- The fixed core of a small outer-rotor motor that drives a quadcopter's propeller.
- Datum: mounting face z 0, motor axis, mm.
- Four M3 screws enter from below on a 16 circle, at 45 degrees to the arm, and end at z 3.5.
- Two bearings, 4 x 9 x 4, at z 2 to 6 and z 9 to 13. Thrust pushes the lower one up with 13 N; landings push the upper one down.
- The wound stator has an 11.06 bore and sits from z 5.9 to 11.9. Its wiring keeps outside radius 6.4 above z 4.7, and its coils reach down to z 4.5 from radius 7 outward.
- Three wires, 1.2 thick and in a row at 2.2 pitch, drop 8.1 from the axis, between two of the screws, and need 1 mm all round.
- Torque peaks at 0.18 N·m. A hard landing puts 100 N through the screws.
- 8,000 a year, flown in damp weather.

Bearings, stator and screws all need to be true to one axis, so this is a turned part with its lugs milled afterwards. It is made of 6061-T6. The thin tube and the short threads would suggest the stronger 7075-T6, but the 0.01 mm press keeps about 65 MPa of hoop tension in the tube's 1 mm wall, and across its grain 7075-T6 can crack in the damp from as little as 50 MPa. 6061-T6 doesn't crack that way, and its yield of about 275 MPa is ample for the wall and for M3 threads 3 mm long.

The tube is 11 mm outside, which leaves a 1 mm wall round the upper bearing. The seats are 8.99 mm, a light press. Between them the bore narrows to 8 mm from z 6 to 9. That one shoulder stops the lower bearing going up and the upper one going down. A 12.4 mm boss ends at z 5.9, where the stator rests, and stays inside the wiring.

Four round-ended lugs, 5 mm wide and 3 mm high, carry M3 threads through. The screws stand out 0.5 mm above them and still miss the coils by 1 mm. The foot between the lugs is only 13 mm across, which gives the three wires their way down.

The model, in build123d:

```python
"""Motor base, of aluminium 6061-T6."""

import math
from build123d import *

MOUNT_NEAR = 16
BEARING_PRESS = 0.01
BEARING_D = 9
BEARING_W = 4
BEARING_ZS = (2, 9)
LUG_D, LUG_H, FOOT_D, FOOT_R, BOSS_D = 5, 3, 13, 1.6, 12.4
TUBE_D, TUBE_TOP, TUBE_BORE, LEAD_IN = 11, 13, 8, 0.3
STATOR_Z = 5.9


def outline(corners):
    """A face through corners (x, y, radius), each rounded by its radius."""
    with BuildSketch(mode=Mode.PRIVATE) as sketch:
        with BuildLine():
            bends = []
            for before, (x, y, radius), after in zip(corners[-1:] + corners, corners, corners[1:] + corners):
                corner = Vector(x, y)
                a, b = ((Vector(p[:2]) - corner).normalized() for p in (before, after))
                half = math.radians(a.get_angle(b)) / 2
                leg = radius / math.tan(half)
                bends.append((corner + a * leg, corner + b * leg))
                if radius:
                    ThreePointArc(corner + a * leg, corner + (a + b).normalized() * (radius / math.sin(half) - radius), corner + b * leg)
            for (_, start), (end, _) in zip(bends, bends[1:] + bends):
                Line(start, end)
        make_face()
    face = sketch.face()
    return face if face.normal_at().Z > 0 else -face


def section(points):
    """Half the section (radius, height) of a round piece."""
    return Plane.XZ * outline([(r, z, 0) for r, z in points])


tube, seat, bore = TUBE_D / 2, (BEARING_D - BEARING_PRESS) / 2, TUBE_BORE / 2
with BuildPart() as base:
    with BuildSketch() as foot:
        Circle(FOOT_D / 2)
        for turn in (45, -45):
            SlotCenterToCenter(MOUNT_NEAR, LUG_D, rotation=turn)
        fillet([v for v in foot.vertices() if abs(math.hypot(v.X, v.Y) - FOOT_D / 2) < 0.01 and abs(v.Y) > 1], FOOT_R)
    extrude(amount=LUG_H)
    revolve(section([(0, 0), (BOSS_D / 2, 0), (BOSS_D / 2, STATOR_Z), (tube, STATOR_Z), (tube, TUBE_TOP - LEAD_IN), (tube - LEAD_IN, TUBE_TOP), (0, TUBE_TOP)]), Axis.Z)
    low, high = BEARING_ZS[0] + BEARING_W, BEARING_ZS[1]
    revolve(section([(0, 0), (seat + LEAD_IN, 0), (seat, LEAD_IN), (seat, low), (bore, low), (bore, high), (seat, high), (seat, TUBE_TOP - LEAD_IN), (seat + LEAD_IN, TUBE_TOP), (0, TUBE_TOP)]), Axis.Z, mode=Mode.SUBTRACT)
    with PolarLocations(MOUNT_NEAR / 2, 4, 45):
        Hole(3 / 2, LUG_H)

result = base.part
```
